A drone's front arm turns on an upright post and must click firmly at both ends of its travel. This ring makes the click: it is held against turning from above and pressed down on the arm. It should hold at least 0.1 N m and slide for years on a little grease.

Datum: the floor of the arm's eye, z up; mm. The post is 6.4 across above the floor and widens to 7 within 0.4 below it, in a hole of 7.2; the eye's bore is 12. The floor has a pair of opposite notches for each end of travel, from the hole's edge at radius 3.6 out to 5.9, 0.7 deep, with flanks that rise over 15° of turn. They lie 5° past the arm's stops; with the arm open, that pair is 5° past square to the slots described next.

Above, a fixed skirt of 9.7 bore fills the eye from z 2.5 up. Two opposite slots in it, 51.6° wide, reach to z 5.5. A spring 9.4 across presses down with 33 N inside the skirt. We need 100,000 a year, two for each drone.

Sliding under load on a plastic floor suggests acetal, and the volume a mould. The ring is 1.5 mm thick, 11.6 mm across and bored 6.6 mm, free on the post and in the eye.

Two teeth under it, 0.8 mm high, match the notches. Their flanks rise at about 30° at a mean radius of 4.75 mm, so 33 N gives about 0.12 N m with friction. As the notches lie past the stops, the teeth rest part-way up their ramps and keep the arm pressed against its stop.

Two keys stand 3 mm up into the skirt's slots, with 0.8° of play each way. At 0.12 N m each carries about 11 N. Under the skirt there is 0.7 mm of room, enough for the teeth to climb out. Two flats on the rim lie 0.6 mm from the eye's wall, which leaves room for what is left of the gate.

The model, in build123d:

```python
"""Detent ring. Its underside is at z 0, which lies 0.3 mm above the eye's floor while the arm rests at a stop."""

from math import atan2, cos, radians, sin, tan
from build123d import *

GAP = 0.1
GATE_ROOM = 0.6                                          # between a gate's flat and the next piece, for what is left of the gate
EYE_BORE = 12
PIN_END_D = 6.4
RUN = 0.2
TOOTH_H = 0.7
TOOTH_TIP = 2.5
FRONT_RAMP = 15
RING_D = 11.6
RING_T = 1.5
RING_TRACK = (3.7, 5.8)
SKIRT_BORE = 9.7
KEY_HALF = 25
KEY_H = 3
RING_GATE = 48                                                      # the flats for its gate lie between keys and teeth


def oblong(x0, x1, y0, y1, r=0):
    return [(x0, y0, r), (x1, y0, r), (x1, y1, r), (x0, y1, r)]


def rim(points, inset=0, z=0):
    """A closed outline through corners (x, y, radius), anticlockwise, moved inward by inset."""
    spots, corners = [Vector(p[0], p[1], z) for p in points], []
    for k, p in enumerate(points):
        a, b = (spots[k] - spots[k - 1]).normalized(), (spots[(k + 1) % len(spots)] - spots[k]).normalized()
        turn = atan2(a.cross(b).Z, a.dot(b))
        inward = Vector(-a.Y - b.Y, a.X + b.X).normalized()
        corner, hand = spots[k] + inward * (inset / cos(turn / 2)), 1 if turn > 0 else -1
        r = max(p[2] - hand * inset, 0.2) if len(p) > 2 and p[2] else 0
        reach = r * tan(abs(turn) / 2)
        corners.append((corner - a * reach, corner + inward * (hand * r * (1 / cos(turn / 2) - 1)), corner + b * reach))
    edges = []
    for (start, middle, end), following in zip(corners, corners[1:] + corners[:1]):
        if (end - start).length > 1e-5:
            edges.append(Edge.make_three_point_arc(start, middle, end))
        if (following[0] - end).length > 1e-5:
            edges.append(Edge.make_line(end, following[0]))
    return Wire(edges)


def stack(*levels):
    """A ruled loft through levels (z, outline, inset)."""
    return Solid.make_loft([rim(points, inset, z) for z, points, inset in levels], ruled=True)


def prism(points, z0, z1, inset=0, draft=0):
    """An outline extruded from z0 to z1; draft narrows it on the way."""
    if not draft:
        return Solid.extrude(Face(rim(points, inset, z0)), (0, 0, z1 - z0))
    return stack((z0, points, inset), (z1, points, inset + abs(z1 - z0) * tan(radians(draft))))


def turned(profile, arc=360):
    """A profile (r, z) revolved about z."""
    return Solid.revolve(Face(Wire.make_polygon([(r, 0, z) for r, z in profile])), arc, Axis.Z)


def tube(outer, bore, z0, z1):
    return turned([(bore / 2, z0), (outer / 2, z0), (outer / 2, z1), (bore / 2, z1)])


def wedge(half):
    return [(r * cos(radians(a)), r * sin(radians(a))) for r, a in ((2, -half), (9, -half), (9, half), (2, half))]


def tooth(z, track, ramp, angle):
    """A detent's tooth or notch under a face at z, between the radii of its track. Its flanks are helical, and bear along their length."""
    flanks = stack((z - TOOTH_H, wedge(TOOTH_TIP), 0), (z + GAP, wedge(TOOTH_TIP + ramp * (TOOTH_H + GAP) / TOOTH_H), 0))
    return (flanks & tube(2 * track[1], 2 * track[0], z - 2, z + 2)).rotate(Axis.Z, angle)


top = RING_T + KEY_H
with BuildPart() as ring:
    add(tube(RING_D, PIN_END_D + RUN, 0, RING_T))
    add([prism(oblong(EYE_BORE / 2 - GATE_ROOM, RING_D, -4, 4), 0, RING_T).rotate(Axis.Z, RING_GATE + a) for a in (0, 180)], mode=Mode.SUBTRACT)
    add([tooth(-GAP, RING_TRACK, FRONT_RAMP, a) for a in (90, -90)])
    key = stack((RING_T, wedge(KEY_HALF), 0), (top - 0.7, wedge(KEY_HALF), 0), (top, wedge(KEY_HALF - 7), 0)) & tube(RING_D, SKIRT_BORE, RING_T, top)
    add([key, key.rotate(Axis.Z, 180)])

result = ring.part
```
